- Returns a latch lever on a small pump and keeps it hooked.
- Datum: axis of a 4 mm post; heights from the floor it stands on (mm). The post is 7.6 high, with a 5 mm washer on top.
- Fixed wall: a face at y = -3.8, along x.
- Lever: 1.5 thick, heights 7.5 to 9, pivoting at (-24.3, 1.5). Its inner edge passes (-9.9, 2.5), sloping 15°, and moves toward the wall as the lever lifts by 15°.
- Wanted on the lever: at least 60 N mm when latched, no more than 110 N mm fully lifted.
- The spring must not slip off the lever's edge.
- Moist wipes, indoor use.
- 10,000 pieces a year.

The post invites a torsion spring, and the wipes call for stainless wire. I choose 0.8 mm.

- Coils of 5 mean diameter leave 4.2 inside, free on the 4 mm post. There are 4.45 turns at a pitch of 0.9, so neighbours do not rub.
- Rate: 190,000 x 0.8⁴ / (64 x 5 x 4.45) = 55 N mm per radian. Fitted wound up by 50°, it holds 48 N mm.
- The lever leg acts about 9 mm from the post, which gives some 5 N. At 14 mm from the lever's pivot that is roughly 70 N mm.
- Full lift winds it some 23° further, to 70 N mm: 32 x 70 / (π x 0.8³) = 1,390 MPa, high but within hard-drawn spring wire for occasional use.
- The tip of the 6.4 mm leg bears on the wall. The 8.8 mm leg runs under the lever and ends in a hook of 1.2 radius round its edge, so it cannot slip off either face.

The model, in CadQuery:

```python
"""Latch spring, drawn as fitted on the latched lever; free, its lever leg stands 50° back, at 120°.

The post's axis is z; z = 0 lies 2 mm under the floor that the post stands on.
"""

import math

import cadquery as cq

LEVER_Z = 9.5
LEVER_T = 1.5
WIRE, COIL_R, COIL_PITCH, COIL_TURNS = 0.8, 2.5, 0.9, 4
LEG_ANGLES, LEG_LENGTHS, HOOK_R, HOOK_LENGTHS = (8.5, 170), (6.4, 8.8), 1.2, (0.1, 3.2)


def direction(angle):
    """Unit vector in the XY plane at an angle in degrees from +x."""
    return cq.Vector(math.cos(math.radians(angle)), math.sin(math.radians(angle)), 0)


def latch_wire():
    """Centre line of the torsion spring: wall leg, coils, lever leg, and a hook round the lever's inner edge."""
    first, last = LEG_ANGLES
    rise = COIL_PITCH * (COIL_TURNS + (last - first) / 360)
    top = LEVER_Z + LEVER_T / 2 - HOOK_R
    start = direction(first - 90) * COIL_R + cq.Vector(0, 0, top - rise)
    coils = cq.Wire.makeHelix(COIL_PITCH, rise, COIL_R, center=cq.Vector(0, 0, top - rise))
    coils = coils.rotate(cq.Vector(0, 0, 0), cq.Vector(0, 0, 1), first - 90)

    outward, inward = direction(last), direction(last + 90)
    leg_start = direction(last - 90) * COIL_R + cq.Vector(0, 0, top)
    leg_end = leg_start + outward * LEG_LENGTHS[1]
    knee_end = leg_end + (outward + inward) * HOOK_R
    under_end = knee_end + inward * HOOK_LENGTHS[0]
    hook_end = under_end + cq.Vector(0, 0, 2 * HOOK_R)
    return cq.Wire.assembleEdges(
        [
            cq.Edge.makeLine(start - direction(first) * LEG_LENGTHS[0], start),
            *coils.Edges(),
            cq.Edge.makeLine(leg_start, leg_end),
            cq.Edge.makeTangentArc(leg_end, outward, knee_end),
            cq.Edge.makeLine(knee_end, under_end),
            cq.Edge.makeTangentArc(under_end, inward, hook_end),
            cq.Edge.makeLine(hook_end, hook_end - inward * HOOK_LENGTHS[1]),
        ]
    )


path = latch_wire()
spring = (
    cq.Workplane(cq.Plane(origin=path.startPoint(), normal=path.tangentAt(0)))
    .circle(WIRE / 2)
    .sweep(path, transition="transformed")
)

result = spring
```
